Accessories plug into the edge of a drone's circuit board, and this is the shell that receives them; it lies on the board and is soldered with it. The plug has twelve contacts in two rows at 1.27 mm pitch. Its nose is 8.1 x 2.1 mm, centred 1.5 mm above the board, and enters 3.4 mm; a key 6.2 mm wide and 0.6 mm thick lies 2 mm above the nose's centre and ends 1 mm short of its tip. It arrives slightly off line and must never go in upside down. The pins are 0.4 mm square and start 0.5 mm behind the shell's front face. The board's edge lies 0.3 mm behind that face at the drone's tail and 2.1 mm behind it at the drone's front. The opening in the drone's wall is 11.6 mm wide and 4.9 mm high above the board. Two to a craft make 60,000 a year.

Twelve pins so close together need an insulating shell that holds them true, so it is injection-moulded, in a plastic that stands soldering heat. It measures 11.0 x 6 x 4.6 mm and passes the wall's opening with 0.3 mm to spare at the sides and top.

The mouth is 8.4 x 2.4 mm and 4 mm deep, which gives the nose 0.15 mm of play all round. Its edges are flared to catch a plug that comes in off line, by 0.25 mm at the sides but only 0.1 mm above and below. There, 0.25 mm would thin the 0.3 mm floor, and the 0.3 mm web under the key's slot, to 0.05 mm at the face, which would not fill or would break off; 0.1 mm leaves 0.2 mm for a free-flowing liquid-crystal polymer to fill. With the play, the mouth catches a nose that is 0.4 mm off to the side, or 0.25 mm too high or low. A slot of 6.6 x 1 mm above the mouth takes the key; upside down, the key would lie level with the board, whose edge has to stop it. With the board and the pins as the brief gives them, it does so too late: the nose is by then 1.3 mm in at the drone's tail and 3.1 mm in at its front, 0.8 and 2.6 mm past the pins' tips, so the plug can touch the wrong pins. The board's designer is therefore asked for a tongue at the front, 11 mm wide and 1.8 mm long, that reaches to 0.3 mm behind the face, as at the tail. The pins' designer is asked to start all pins 1.6 mm behind the face, as the model has them. With both changes, the pins clear an upside-down plug by 0.3 mm and still enter a right one by 1.8 mm; neither is enough alone, so both must be settled before this is made.

The 2 mm back wall has twelve square holes for the pins. Each widens to take a tang, so the plug's push does not drive the pin out. The widening is closed in on all sides, where no core can form it and no tang can be pushed in, so the shell is moulded round its pins.

CAD program (CadQuery, mm):

```python
"""Module socket."""

import cadquery as cq

SOCKET_DEPTH = 6
SOCKET_H = 4.6
PIN_PITCH = 1.27
PIN_W = 0.4
PIN_START = 1.6  # behind the face: the board's edge stops an upside-down plug at 1.3, at the drone's front only with the tongue
SOCKET_MARGIN, MOUTH_DEPTH, MOUTH_H, MOUTH_Z = 3.4, 4, 2.4, 1.5
MOUTH_LEAD = 0.25
MOUTH_LEAD_Z = 0.1  # above and below, where it leaves 0.2 of floor and web at the face


def socket_width(columns):
    return columns * PIN_PITCH + SOCKET_MARGIN


def make_socket_pin():
    pin = cq.Workplane("XY", origin=(0, PIN_START, 0)).box(
        PIN_W, SOCKET_DEPTH - PIN_START, PIN_W, centered=(True, False, True)
    )
    # the tang that anchors it in the shell
    tang = cq.Workplane("XY", origin=(0, (MOUTH_DEPTH + SOCKET_DEPTH) / 2, 0)).box(2 * PIN_W, 0.8, PIN_W)
    return pin.union(tang)


def pin_places(columns):
    return [((k - (columns - 1) / 2) * PIN_PITCH, 0, MOUTH_Z + way * PIN_PITCH / 2) for k in range(columns) for way in (-1, 1)]


columns = 6
keys = [0]
key_w = 6.6
key_h = 1

field = columns * PIN_PITCH
shell = (
    cq.Workplane("XY")
    .box(socket_width(columns), SOCKET_DEPTH, SOCKET_H, centered=(True, False, False))
    .edges("|Y and >Z")
    .chamfer(0.3)
)
mouth = cq.Workplane("XZ").center(0, MOUTH_Z).rect(field + 0.8, MOUTH_H).extrude(-MOUTH_DEPTH)
keyways = (
    cq.Workplane("XZ")
    .pushPoints([(x, SOCKET_H - 1.1) for x in keys])
    .rect(key_w, key_h)
    .extrude(-MOUTH_DEPTH)
)
lead = (
    cq.Workplane("ZX", origin=(0, 0, MOUTH_Z))
    .rect(MOUTH_H + 2 * MOUTH_LEAD_Z, field + 0.8 + 2 * MOUTH_LEAD)
    .extrude(3 * MOUTH_LEAD, taper=25)
)
shell = shell.cut(mouth).cut(keyways).cut(lead)

pin = make_socket_pin()
for place in pin_places(columns):
    shell = shell.cut(pin.translate(place))

result = shell
```
